Front half of a round helmet that pans on a figure's neck and holds a tilting lens ball. Datum: helmet's centre, x along the ears, front at -y; mm.
1. Rear half: meets at y 0; 2 mm screws from behind at x ±32, z ±18.5.
2. Ball: radius 34.5 with details 0.4 proud, tilting about x. It needs a face opening of radius 26 or more.
3. Ball's pivots: at -x a turning journal of 11.4, at +x a fixed key 8 high and 9 long. Both have shoulders 28.1 from centre and end at 30.8.
4. Neck hub: radius 18.7, with a flange of radius 21.4 from z -32.9 to -31.3 and a 3 wide key below it in front. The body's neck ends at z -34.9.
5. Hand-set visor: inner radius 42.1, with rings of bore 25.8 whose inner faces are 40.35 from centre. It must stay where it is put.
6. Loads: 50 N on the crown, 1.5 N m about the neck.
7. 100,000 yearly.

Splitting at y 0 halves every bearing, so ball and hub are simply laid in and the rear half closes over them. ABS with a 2 mm wall suits the moulding and the screws.

Upright ribs 28.3 mm from the centre carry the ball. One has half of an 11.7 mm hole for the journal. The other has a notch that narrows to 7.92 mm, so the 8 mm key wedges without play.

A groove at the chin grips the hub's flange, and a notch in front takes its key and the twist.

The face opening has 26.5 mm radius. Its inner lip clears the ball by 1 mm, and the raised details by 0.6 mm.

Each ear has a pivot of 12.7 mm radius and a shoulder at 40.5 mm. That is 0.15 mm wider than the visor's ring, so the sprung visor is held by friction.

Screw bosses reach 0.8 mm past the seam and locate the rear half, as does a tongue along the crown.

The model, in build123d:

```python
"""Helmet front."""

from functools import cache
from itertools import pairwise
from math import radians, sqrt, tan
from build123d import *

SIDES = (1, -1)
FRONT, REAR = -1, 1
DRAFT = 0.7  # ribs, bosses and bores
SLOPE = tan(radians(3))  # faces that lie along the pull of a half shell are shallow cones
NECK_Z = 67
HEAD_Z = 102
PILOT = 1.6
BOSS = 4.4
WELL = 4.6
WELL_WALL = 1
SEAT = 1.5
SPIGOT = 0.8
HUB_FLANGE_R = 21.4
HUB_KEY = 3
HELMET_R, HELMET_WALL = 41.6, 2
FACE_Y, FACE_R, RIM_R, BEVEL_R, LIP_Y = -26, 26.5, 30.4, 33.6, -23.6
PANEL_Y, PANEL_R, PANEL_TOP = 34.2, 18.4, 37
SIDE_X = 38.6
CHIN_Z = NECK_Z + 0.7 - HEAD_Z
COLLAR_R, COLLAR_T, GROOVE_H = 19, 1.4, 1.6  # the groove that holds the hub's flange
HELMET_SCREWS = [(s * 32, t * 18.5) for s in SIDES for t in SIDES]
TONGUE_T, TONGUE_H = 0.95, 1.3
BUMP_X, BUMP_Z, BUMP_R, BUMP_H = 21.5, -29.6, 5.5, 0.5  # beside the chin
PILLOW_X, PILLOW_T, PILLOW_Z, PILLOW_DRAFT, RIB_ROOT = 28.3, 1.5, (-7.6, 13.4), 0.55, 0.6  # ribs that carry the ball
EAR_R, EAR_STEP_R, EAR_DISH_R, EAR_STEP_X, EAR_X, EAR_DISH = 12.7, 9.5, 7.9, 43.5, 45.4, 0.6
EAR_SHOULDER_R, EAR_SHOULDER_X, EAR_BAR = 14.2, 40.5, (13, 2.8)
TRUNNION = 11.4
PIVOT_END = 30.8
SOCKET_KEY = (8, 9)
KEY_WEDGE = 0.08
X, Y, Z = Vector(1, 0, 0), Vector(0, 1, 0), Vector(0, 0, 1)
ON_BASE = (Align.CENTER, Align.CENTER, Align.MIN)


def outline(points):
    """A closed sketch. A point of four numbers is an arc through the first two to the last two; an odd number after these is the radius of its corner."""
    corners = [point[:len(point) // 2 * 2] for point in points]
    with BuildSketch() as sketch:
        with BuildLine():
            for a, b in pairwise([*corners, corners[0]]):
                ThreePointArc(a[-2:], b[:2], b[2:]) if len(b) == 4 else Line(a[-2:], b)
        make_face()
        for *_, x, y, radius in (point for point in points if len(point) % 2):
            fillet(sketch.vertices().sort_by_distance((x, y, 0))[0], radius)
    return sketch.sketch


def turned(points, way=Z, at=(0, 0, 0)):
    """An outline of (radius, height) revolved about an axis."""
    out = X if abs(way.X) < 0.5 else Z
    with BuildPart() as body:
        with BuildSketch(Plane(at, x_dir=out, z_dir=out.cross(way))):
            add(outline(points))
        revolve(axis=Axis(at, way))
    return body.part


def peg(at, way, d, length, draft=DRAFT):
    """A round boss or hole of diameter d at its tip, which widens along the way."""
    plane = Plane(at, x_dir=X if way.Z else Z, z_dir=way)
    return Solid.make_cone(d / 2, d / 2 + length * tan(radians(draft)), length, plane) if draft else Solid.make_cylinder(d / 2, length, plane)


def rib(at, way, w, h, length, draft=DRAFT):
    """A rib or notch of w (along x) by h at its tip, which widens along the way."""
    grow = 2 * length * tan(radians(draft))
    with BuildPart() as body:
        with BuildSketch(Plane(Vector(at) + way * length, x_dir=X, z_dir=-way)):
            Rectangle(w + grow, h + grow)
        extrude(amount=length, taper=draft)
    return body.part


def globe(r):
    """A sphere with its poles to the front and rear."""
    return turned([(0, -r), (r, 0, 0, r)], Y)


def on_sphere(edges, r):
    return [edge for edge in edges if all(abs((edge @ t).length - r) < 0.01 for t in (0.25, 0.5, 0.75))]


def beyond(at, way, reach=150):
    """All that lies past a plane."""
    return Solid.make_box(2 * reach, 2 * reach, reach, Plane(at, z_dir=way).shift_origin(Plane(at, z_dir=way).from_local_coords((-reach, -reach, 0))))


def flats(x, r, slope=SLOPE):
    """What is left between two side flats at x, which fall away from radius r."""
    return turned([(0, -x - r * slope), (60, -x + (60 - r) * slope), (60, x - (60 - r) * slope), (0, x + r * slope)], X)


def screw_tube(x, y, z, boss=BOSS):
    """The wall round a screw's counterbore, inside a rear shell."""
    return peg((x, y - SEAT - SPIGOT, z), Y, WELL + 2 * WELL_WALL + boss - BOSS, 30)


def pilot(at, way, depth, d=PILOT):
    """The hole for a tapping screw, with lead-in and draft; past the screw it cores out the boss."""
    r = d / 2
    return turned([(0, -0.2), (r + 0.4, -0.2), (r, 0.3), (r - depth * tan(radians(0.55)), depth), (0, depth)], way, at)


def across(r, at):
    """The half chord of a circle."""
    return sqrt(r * r - at * at)


@cache
def helmet_form(t=0):
    """The whole helmet without its openings, t inside its skin."""
    r, face, panel = HELMET_R - t, FACE_Y + t, PANEL_Y - 0.8 * t
    rim = [(across(r, face), face, t / 2)] if t else [(RIM_R, face), (RIM_R + 0.2, face + 0.4), (BEVEL_R, -across(r, BEVEL_R))]
    edge = PANEL_R - 1.2 * t
    dome = (edge ** 2 + (PANEL_TOP - PANEL_Y) ** 2) / (2 * (PANEL_TOP - PANEL_Y))
    top = panel + PANEL_TOP - PANEL_Y
    with BuildPart() as form:
        add(turned([(0, face), *rim, (r, 0, across(r, panel), panel, *[t / 2] * bool(t)), (edge, panel), (edge / 2, top - dome + across(dome, edge / 2), 0, top)], Y))
        add(flats(SIDE_X - 0.9 * t, EAR_STEP_R), mode=Mode.INTERSECT)
        add(turned([(0, CHIN_Z - 1.2 + 0.7 * t), (60, CHIN_Z + 1.9 + 0.7 * t), (60, 60), (0, 60)]), mode=Mode.INTERSECT)
    return form.part


def neck_groove():
    """The opening at the neck, with the groove for the hub's flange."""
    low, high, deep = CHIN_Z + COLLAR_T, CHIN_Z + COLLAR_T + GROOVE_H, HUB_FLANGE_R + 0.25
    return turned([(0, CHIN_Z - 3), (COLLAR_R, CHIN_Z - 3), (COLLAR_R, low), (deep, low + 0.15), (deep, high - 0.15), (COLLAR_R + 0.8, high), (COLLAR_R + 0.8, high + 2), (0, high + 2)])


def tongue(play):
    """The lip of the front shell, which enters the rear one"""
    r = HELMET_R - HELMET_WALL
    with BuildPart() as lip:
        add(turned([(r - 3 * play, -play), (r + TONGUE_T + play + 0.05, -play), (r + TONGUE_T + play, TONGUE_H + 2 * play), (r - 3 * play, TONGUE_H + 2 * play)], Y))
        with Locations((0, 0, 22 - 3 * play)):
            Box(60 + 6 * play, 10, 30, align=ON_BASE, mode=Mode.INTERSECT)
    return lip.part


def ear_form(s):
    """An ear, half of it on each shell: a shoulder and a pivot for the visor's ring, and a dished cap with a bar."""
    dish = EAR_X - EAR_DISH
    with BuildPart() as ear:
        add(turned([(0, SIDE_X - 1), (EAR_SHOULDER_R, SIDE_X - 1), (EAR_SHOULDER_R, EAR_SHOULDER_X), (EAR_R, EAR_SHOULDER_X), (EAR_R - 0.05, EAR_STEP_X - 0.9),
                    (EAR_R - 0.35, EAR_STEP_X - 0.3, EAR_R - 1, EAR_STEP_X), (EAR_STEP_R + 0.1, EAR_STEP_X), (EAR_STEP_R, EAR_X - 0.3), (EAR_STEP_R - 0.3, EAR_X),
                    (EAR_DISH_R + 0.2, EAR_X), (EAR_DISH_R, dish), (0, dish)], X * s))
        with BuildSketch(Plane.YZ.offset(s * dish)):
            RectangleRounded(*EAR_BAR, 0.9)
        extrude(amount=s * EAR_DISH, taper=15)
    return ear.part


def ear_room(s, t=HELMET_WALL):
    return turned([(0, SIDE_X - 4), (EAR_R - t + 0.4, SIDE_X - 4), (EAR_R - t + 0.4, EAR_STEP_X - t - 0.3, 1), (0, EAR_X - EAR_DISH - 0.8 * t)], X * s)


def key_notch():
    """Takes the hub's key"""
    return rib((0, -HUB_FLANGE_R - 0.25, CHIN_Z + 0.6), Y, HUB_KEY + 0.1, 2.4, 4)


def helmet_shell(side):
    """What both halves have: the neck's groove, the ribs for the ball, and the ears."""
    low, high = PILLOW_Z
    lip = CHIN_Z + COLLAR_T + GROOVE_H + 1.2
    pillows = [rib((s * (PILLOW_X + PILLOW_T / 2), 0, (low + high) / 2), Y * side, PILLOW_T, high - low, 32, PILLOW_DRAFT) for s in SIDES]
    stays = [rib((s * (PILLOW_X + 5.5), 0, high - 0.7), Y * side, 10, 1.1, 30, 0.55) for s in SIDES]
    if side == FRONT:  # each boss is tied to the wall
        bosses = [peg((x * k, 0, z * k), -Y, d, 24, 0.55) for x, z in HELMET_SCREWS for k, d in ((1, BOSS), (1.06, 3))]
    else:
        bosses = [screw_tube(x, SEAT + SPIGOT, z) for x, z in HELMET_SCREWS]
    with BuildPart() as room:
        add(helmet_form(HELMET_WALL))
        add(pillows, mode=Mode.SUBTRACT)
        if side == REAR:
            fillet(on_sphere(room.edges(Select.NEW), HELMET_R - HELMET_WALL), RIB_ROOT)
        add([ear_room(s) for s in SIDES])
        add([turned([(0, -45), (30, -45), (30, lip + 0.5), (0, lip - 1)]), *stays, *bosses], mode=Mode.SUBTRACT)
    with BuildPart() as shell:
        add([helmet_form(), *[ear_form(s) for s in SIDES]])
        add([room.part, beyond((0, 0, 0), -Y * side)], mode=Mode.SUBTRACT)
        add([neck_groove(), peg((-PIVOT_END, 0, 0), X, TRUNNION + 0.3, 4, 0), rib((PILLOW_X + 1, side * (SOCKET_KEY[1] / 2 + 0.05), 0), -Y * side, 4, SOCKET_KEY[0] - KEY_WEDGE, 6)], mode=Mode.SUBTRACT)
    return shell.part


def chin_bump(s):
    """The cap of a small sphere, sunk in the wall."""
    way = Vector(s * BUMP_X, -across(across(HELMET_R, BUMP_X), BUMP_Z), BUMP_Z).normalized()
    with BuildPart() as bump:
        with Locations(way * (HELMET_R + BUMP_H - BUMP_R)):
            add(globe(BUMP_R))
        add(beyond(way * (HELMET_R - BUMP_H), -way), mode=Mode.SUBTRACT)
    return bump.part


@cache
def make_helmet_front():
    with BuildPart() as helmet:
        add([helmet_shell(FRONT), *[chin_bump(s) for s in SIDES]])
        add(peg((0, LIP_Y, 0), -Y, 2 * FACE_R + 2.4, 1, 10))
        add(turned([(0, -22), (FACE_R, -22), (FACE_R, FACE_Y + 0.3), (FACE_R + 0.6, FACE_Y - 0.3), (0, FACE_Y - 0.3)], Y), mode=Mode.SUBTRACT)
        add(key_notch(), mode=Mode.SUBTRACT)
        add([tongue(0), *[peg((x, SPIGOT, z), -Y, BOSS - 0.1, SPIGOT) for x, z in HELMET_SCREWS]])
        add([pilot((x, SPIGOT, z), -Y, 12.5) for x, z in HELMET_SCREWS], mode=Mode.SUBTRACT)
    return helmet.part


result = make_helmet_front()
```
